250,000 a year, five to a toy. Three of them join two beams face to face. The other two have a second duty: each holds the end of a pull cord in a single hole, and we don't want another mould for that.

Measure from the plane between the two layers. Each layer is 7.8 mm thick and begins 0.1 mm from that plane. Bores are 4.0 mm, with a recess 5.1 mm wide and 0.9 mm deep at both faces. At each face two notches, 1.6 mm wide and 2.6 mm deep, also open the bore on opposite sides.

The cord is polyester monofilament, 0.5 mm. It is knotted and wound once or twice through the hole, so that up to two strands lie on either side of the pin. Its pull reaches 20 N. It must not slip, nor be cut or crushed.

The joints should have no rattle. A child pushes the pin in by thumb, with less than 50 N, and pulls it out again.

As a joint it is a 3.8 mm acetal tube with a collar in the middle and a slit, lipped end for each layer. Four ribs measuring 4.08 mm across take the play out of the 4.0 mm bore. The lips reach 4.6 mm and slope at 45° behind, so a hand can free them.

As a cord peg, that pin alone would leave only 0.1 mm beside it and crush the cord. So a groove runs along each side, through the collar, from one slit to the other. Its floor lies 1.65 mm from the axis, which leaves 2.0 − 1.65 = 0.35 mm for the 0.5 mm cord: a firm squeeze without cutting. That holds only where the bore's wall is whole: in a notch the cord would lie loose and slip, so the peg goes in with its grooves at least 45° round from the notches. A groove 1.1 mm wide would take one strand, but not two side by side: pressed to 0.35 mm, each spreads to about 0.64 mm, so a pair needs about 1.3 mm, 0.2 mm more than that, and would be crushed. So the groove is 1.4 mm wide. Under the bore's curve it has 0.43 mm² for the pair's 0.39 mm², and at 45° its edges still just miss the notches. The knot and the turns share the 20 N; the hold is to be tested.

Grooves and slits lie in line, so the injection mould forms both in the same pull. A core pin from each end makes the bore.

The part in CadQuery (millimetres):

```python
"""Short pin. It is also the cord's peg: on each side a groove runs from slit to slit, through the collar, and jams the cord in the hole."""

import math
import cadquery as cq

PITCH = 8.0
PLAY = 0.2
HOLE_DRAFT = 0.6
LEAD_IN = 0.3  # the chamfer on the ends of the friction ribs
BORE_D = 4.0
GATE_SINK = 0.5
PIN_D, PIN_BORE = BORE_D - PLAY, 1.8
PIN_SHORTFALL = 0.15  # a pin ends this far short of a full pitch, and so 0.05 mm inside its last layer
COLLAR_D, COLLAR_LENGTH = 4.9, 1.6
LIP_RISE = 0.3  # a lip is a disc of the bore's size, set so far out: its leg closes by as much
LIP_SLOPE, LIP_LAND, LIP_LEAD = 0.5, 0.2, 0.6  # the back slopes at 45 degrees, so that a hand can pull the kit apart
SLIT_WIDTH = 1.2
FIRM_SLIT = 5.5  # the slit's length in this pin: 3.1% strain while the lips pass the bore, and they hold 24 N an end
FRICTION_FIT = 0.08  # interference of the four ribs that take the play out of a fixed joint
FRICTION_R, FRICTION_ANGLE, FRICTION_FROM = 0.8, 55, 0.9  # the ribs lie about the slit's root, and so leave the lips open
FRICTION_TO = 3.3
CORD_D = 0.5
CORD_GROOVE, CORD_JAM = 1.4, 0.15  # the width of a peg's groove, for two flattened strands side by side, and the cord's interference between its floor and the hole


def lip():
    """A disc of the bore's size along Z: its land ends at the origin, with a ramp behind it and one before it."""
    edge, narrow = BORE_D / 2, BORE_D / 2 - LIP_SLOPE
    back = -LIP_LAND - LIP_SLOPE
    return (
        cq.Workplane("XZ")
        .polyline([(0, back), (narrow, back), (edge, -LIP_LAND), (edge, 0), (narrow, LIP_LEAD), (0, LIP_LEAD)])
        .close()
        .revolve(360, (0, 0), (0, 1))
    )


def friction_rib():
    return (
        cq.Workplane("XY", origin=((BORE_D + FRICTION_FIT) / 2 - FRICTION_R, 0, FRICTION_FROM))
        .circle(FRICTION_R)
        .extrude(FRICTION_TO - FRICTION_FROM)
        .edges("%CIRCLE")
        .chamfer(LEAD_IN)
    )


def peg():
    """A pin's slit end, solid, along Z, with friction ribs and two lips."""
    tip = PITCH - PIN_SHORTFALL
    body = cq.Workplane("XY").circle(PIN_D / 2).extrude(tip - LIP_LEAD)
    for rise in (LIP_RISE, -LIP_RISE):
        body = body.union(lip().translate((rise, 0, tip - LIP_LEAD)))
    for turn in (FRICTION_ANGLE, -FRICTION_ANGLE, 180 + FRICTION_ANGLE, 180 - FRICTION_ANGLE):
        body = body.union(friction_rib().rotate((0, 0, 0), (0, 0, 1), turn))
    slit = (
        cq.Workplane("XZ")
        .center(0, tip)
        .slot2D(2 * FIRM_SLIT, SLIT_WIDTH, 90)
        .extrude(PIN_D, both=True)
    )
    return body.cut(slit)


def pin_bore():
    """The tapered room inside a peg, from the collar's middle to its tip."""
    root = PIN_BORE / 2 - PITCH * math.tan(math.radians(HOLE_DRAFT))
    return cq.Workplane(obj=cq.Solid.makeCone(root, PIN_BORE / 2, PITCH))


def pin():
    """A pin with its collar at the origin: one layer above it, and one below."""
    gate = cq.Workplane("XY").box(2 * GATE_SINK, COLLAR_D, COLLAR_LENGTH).translate((COLLAR_D / 2, 0, 0))
    body = cq.Workplane("XY").circle(COLLAR_D / 2).extrude(COLLAR_LENGTH / 2, both=True).cut(gate)
    for turn in (0, 180):
        body = body.union(peg().rotate((0, 0, 0), (1, 0, 0), turn))
    for turn in (0, 180):
        body = body.cut(pin_bore().rotate((0, 0, 0), (1, 0, 0), turn))
    return body


plain, floor = pin(), BORE_D / 2 - CORD_D + CORD_JAM
grooves = (
    cq.Workplane("XY")
    .pushPoints([(0, floor + COLLAR_D / 2), (0, -floor - COLLAR_D / 2)])
    .rect(CORD_GROOVE, COLLAR_D)
    .extrude(PITCH / 2, both=True)
)

result = plain.cut(grooves)
```
